After winding, each stator slot has to be closed toward the rotor, so that no wire can drop through the slot's mouth or touch bare iron there. Design the closing piece.

Measured from the shaft axis: the slot begins at radius 27.2 mm, where it is 4.5 mm wide, and each flank then leans outward by 10°. The mouth below it is 2.4 mm wide. A 0.25 mm lining covers both flanks, starts at radius 27.2 mm and sticks 2.5 mm out of each end of the 50 mm stack. Fifty turns of 0.85 mm wire fill the slot behind. The rotor's surface is at radius 25.4 mm. The winding is class H, 180 °C, and gets varnished afterwards. There are 18 slots in a motor: 54,000 pieces a year.

The piece must bridge a 2.4 mm mouth and also overlap the lining, because a flat strip would leave a line of bare iron at each edge. So it is a U-shaped channel. Its 4.0 mm back fits between the linings and can't pass the mouth. Its legs are 3.5 mm long and lie inside the lining, which puts that much overlap between wire and iron.

The legs spread by 10° each, like the flanks, so they lie flat and leave the wire its room. The wall is 0.5 mm: stiff enough to be pushed in from the end of the stack past the wires. The folds have a 0.5 mm inside radius.

At 55 mm long it sticks out 2.5 mm at each end, level with the lining, where the wires bend over the edge of the iron.

The material is aramid paper, 0.5 mm thick and folded to this section, which is good for more than 180 °C in long service. PPSU softens only at about 220 °C, so it would keep its shape at 180 °C. But it ages too fast there: for long service it is rated at about 160 °C, 20 °C short of class H. The section never changes, so the pieces are simply cut to length from formed strip.

The model, in build123d:

```python
"""Slot wedge, folded from aramid paper. x = 0 lies 27.2 from the shaft's axis, +x points away from the shaft, and z runs along it."""

from math import cos, radians, sin, tan
from build123d import *

LAMINATIONS, LAMINATION_T = 100, 0.5  # EN 10106 M400-50A
STACK_L = LAMINATIONS * LAMINATION_T
SLOTS = 18
TOOTH_W = 5
SLOT_FROM = 27.2
LINER_T, WEDGE_T, WEDGE_LAP, OVERHANG = 0.25, 0.5, 3.5, 2.5  # the wedge's legs lap inside the liner, and both overhang the stack
SLOT_PITCH = 360 / SLOTS


def polar(r, angle):
    return r * cos(radians(angle)), r * sin(radians(angle))


def slope(length, angle):
    return length * tan(radians(angle))


def outline(points, plane=Plane.XY):
    """A face through points; a third number rounds that corner."""
    with BuildSketch(plane) as face:
        with BuildLine():
            Polyline([p[:2] for p in points], close=True)
        make_face()
        for x, y, r in (p for p in points if len(p) > 2):
            fillet(face.vertices().sort_by_distance((x, y, 0))[0], r)
    return face.sketch


def slot_half_width(x, inset=0.0):
    """Half a slot's width at x from the axis, between teeth with parallel flanks."""
    return slope(x, SLOT_PITCH / 2) - (TOOTH_W / 2 + inset) / cos(radians(SLOT_PITCH / 2))


WEDGE = (2 * slot_half_width(SLOT_FROM, LINER_T), WEDGE_LAP, 90 - SLOT_PITCH / 2, WEDGE_T, WEDGE_T)
LINER_L = STACK_L + 2 * OVERHANG


def folded_channel(back, leg, angle, radius, t):
    """Its back lies on x = 0, and its legs are folded toward +x."""
    c, s = polar(1, angle)
    tip = (leg * s, back / 2 + leg * c)
    side = [(0, back / 2, radius + t), tip, (tip[0] + t * c, tip[1] - t * s), (t, back / 2 - slope(t, angle / 2), radius)]
    with BuildPart() as channel:
        extrude(outline([*side, *[(x, -y, *r) for x, y, *r in side[::-1]]]), LINER_L, dir=(0, 0, 1))
    return channel.part


result = folded_channel(*WEDGE)
```
